- The face that a robot's tools are bolted to. Tools change often, and the threads must last.
- Tool side: ISO 9409-1-31.5-4-M5. Spigot 40 × 6 mm, recess 20 × 6 mm, four M5 on a 31.5 mm circle, and a 5 H7 pin hole on the same circle.
- Datum: the reducer's output face, 42 mm across.
- In it: a centre bore of 24 mm, open to the reducer's grease, which must be closed; twelve M3 threads, 6 mm deep, on a 31.5 mm circle; and a 3 mm diamond pin on that circle, midway between two threads, that stands out 3 mm and is relieved toward the centre bore.
- Load: a 4 kg tool and 16 N m of peak torque.
- As short as possible, since length costs payload torque.
- 300 a year.

Tool screws go in and out for years, and there is little depth for thread. In aluminium they would wear, so I take C45 steel, turned, drilled and blackened.

The standard's spigot needs 6 mm. A 3 mm shoulder, 47 mm across, lies behind it, so the flange is 9 mm thick and the M5 threads run through all of it.

A pilot 24 mm across and 4 mm long centres the flange in the output and closes the grease room. The floor under the tool's recess therefore stays solid. The pilot has 0.03 mm of play in its bore, so it doesn't seal by itself: anaerobic flange sealant on the output face keeps the grease from the screw holes. The 3 mm pin only sets the angle.

Both screw patterns share one circle. Six M3 screws sit in pairs between the M5 threads, on the three sides away from the pin hole. Their heads are sunk 3.5 mm, below the tool's face. At this radius the peak torque is 16 / 0.01575 = 1.0 kN, shared by six.

The part in build123d (millimetres):

```python
"""Tool flange."""

import math
from typing import NamedTuple
from build123d import *

FLANGE = 89
LEAD_IN = 0.5
PILOT_PLAY = 0.03  # comes off the pilot's diameter, so that it enters the reducer's bore
PITCH = {3: 0.5, 4: 0.7, 5: 0.8, 6: 1, 8: 1.25, 10: 1.5}
CLEAR = {3: 3.4, 4: 4.5, 5: 5.5, 6: 6.6, 8: 9, 10: 11}
DRILL_POINT = 140
WAYS = {"+X": Vector(1, 0, 0), "-X": Vector(-1, 0, 0), "+Y": Vector(0, 1, 0), "-Y": Vector(0, -1, 0), "+Z": Vector(0, 0, 1), "-Z": Vector(0, 0, -1)}


class CupGear(NamedTuple):
    """Cup-type strain wave unit. z = 0 is the back of its flange, the output faces +z."""
    size: int
    ratio: int
    flange: int
    flange_h: float
    body: int
    length: int
    out: int
    out_h: float
    pilot: int
    pilot_h: float
    cup: int
    circle: float
    count: int
    screw: int
    out_circle: float
    out_count: int
    out_screw: int
    out_depth: float
    o_ring: tuple
    grams: tuple  # circular spline, flexspline, wave generator


G6 = CupGear(14, 80, 74, 13.5, 74, 16, 42, 2.5, 42, 8, 36, 61, 6, 3, 31.5, 12, 3, 6, (46, 1.5), (370, 80, 50))  # flat series
WRIST_NOSE = -61
J6_ADAPTER_FLANGE = 3
J6_BACK = WRIST_NOSE - J6_ADAPTER_FLANGE
TOOL_D = 47
TOOL_PILOT, TOOL_DOWEL, TOOL_DOWEL_OUT = (24, 4), (3, 8), 3  # centre and clock the flange on the J6 output
TOOL_SPIGOT, TOOL_RECESS, TOOL_CIRCLE, TOOL_PIN = (40, 6), (20, 6), 31.5, (5, 7)  # ISO 9409-1-31.5-4-M5
TOOL_T = FLANGE + J6_BACK - G6.length


def level(axis, at):
    """The sketch plane across an axis. Its coordinates are (y, z), (x, z) or (x, y)."""
    return {"X": Plane.YZ.offset(at), "Y": Plane.XZ.offset(-at), "Z": Plane.XY.offset(at)}[axis[-1]]


def on(axis, at, points):
    return [level(axis, at).from_local_coords((*p, 0)) for p in points]


def polar(radius, degrees, centre=(0, 0)):
    return (centre[0] + radius * math.cos(math.radians(degrees)), centre[1] + radius * math.sin(math.radians(degrees)))


def ring(diameter, count, start=None, centre=(0, 0)):
    start = 180 / count if start is None else start
    return [polar(diameter / 2, start + k * 360 / count, centre) for k in range(count)]


def outline(corners):
    """A polygon; a third number rounds that corner."""
    with BuildSketch() as sketch:
        Polygon(*[c[:2] for c in corners], align=None)
        for corner in corners:
            if len(corner) > 2 and corner[2]:
                fillet(sketch.vertices().sort_by_distance((*corner[:2], 0))[0], corner[2])
    return sketch.sketch


def spin(axis, corners, centre=(0, 0), mode=Mode.ADD):
    """Revolves corners (radius, place along the axis) about an axis through centre."""
    origin, along = on(axis, 0, [centre])[0], WAYS["+" + axis]
    radial = Vector(0, 0, -1) if axis != "Z" else Vector(-1, 0, 0)
    return revolve(Plane(origin, radial, radial.cross(along)) * outline(corners), Axis(origin, along), mode=mode)


def facing(way, at, x_dir=None):
    """The place of a round part whose own z points this way."""
    return Plane(at, x_dir or ((0, 1, 0) if way[1] == "X" else (1, 0, 0)), WAYS[way]).location


class Holes(NamedTuple):
    """kind: tap, drill, ream or spot (flat bottom). way: the side that they open to. sink: a counterbore's diameter and depth."""
    kind: str
    d: float
    way: str
    points: list
    depth: float
    through: bool = False
    sink: tuple = ()

    @property
    def core(self):
        return round(self.d - PITCH[self.d], 2) if self.kind == "tap" else self.d

    @property
    def drilled(self):
        return self.depth + (3 * PITCH[self.d] if self.kind == "tap" and not self.through else 0)


def holes(kind, d, way, at, points, depth, through=False, sink=()):
    return Holes(kind, d, way, on(way, at, points), depth, through, sink)


def hole_shape(h):
    corners = [(0, 0), (h.sink[0] / 2, 0), (h.sink[0] / 2, -h.sink[1]), (h.d / 2, -h.sink[1])] if h.sink else [(0, 0), (h.d / 2, 0)]
    corners.append((h.d / 2, -h.depth))
    if h.drilled > h.depth:
        corners += [(h.core / 2, -h.depth), (h.core / 2, -h.drilled)]
    point = 0 if h.through or h.kind == "spot" else h.core / 2 / math.tan(math.radians(DRILL_POINT / 2))
    with BuildPart() as tool:
        spin("Z", [*corners, (0, -h.drilled - point)])
    return tool.part


def drill(table):
    for h in table:
        shape = hole_shape(h)
        add([facing(h.way, p) * shape for p in h.points], mode=Mode.SUBTRACT)


TOOL_SCREWS = [polar(TOOL_CIRCLE / 2, a + b) for a in (90, 180, 270) for b in (-15, 15)]
TOOL_SCREW_SINK, TOOL_DOWEL_AT = 3.5, (-G6.out_circle / 2, 0)
TOOL_HOLES = [
    holes("tap", 5, "+Z", TOOL_T, ring(TOOL_CIRCLE, 4), TOOL_T, True),
    holes("ream", TOOL_PIN[0], "+Z", TOOL_T, [(TOOL_CIRCLE / 2, 0)], TOOL_T, True),
    holes("drill", CLEAR[3], "+Z", TOOL_T, TOOL_SCREWS, TOOL_T, True, (6, TOOL_SCREW_SINK)),
    holes("ream", TOOL_DOWEL[0], "-Z", 0, [TOOL_DOWEL_AT], TOOL_DOWEL_OUT + 0.5),
]


def tool_flange_profile():
    """Outside, the tool's recess and the pilot in the J6 output, which closes the reducer's grease room."""
    c, r, spigot, recess, pilot = LEAD_IN, TOOL_D / 2, TOOL_SPIGOT[0] / 2, TOOL_RECESS[0] / 2, (TOOL_PILOT[0] - PILOT_PLAY) / 2
    shoulder, floor, end = TOOL_T - TOOL_SPIGOT[1], TOOL_T - TOOL_RECESS[1], -TOOL_PILOT[1]
    outside = [(spigot - c, TOOL_T), (spigot, TOOL_T - c), (spigot, shoulder), (r - c, shoulder), (r, shoulder - c), (r, 0)]
    return outside, [(recess + c, TOOL_T), (recess, TOOL_T - c), (recess, floor), (0, floor)], [(pilot - c, end), (pilot, end + c), (pilot, 0)]


outside, recess, pilot = tool_flange_profile()
with BuildPart() as part:
    spin("Z", [*outside, *pilot[::-1], (0, -TOOL_PILOT[1]), *recess[::-1]])
    drill(TOOL_HOLES)

result = part.part
```
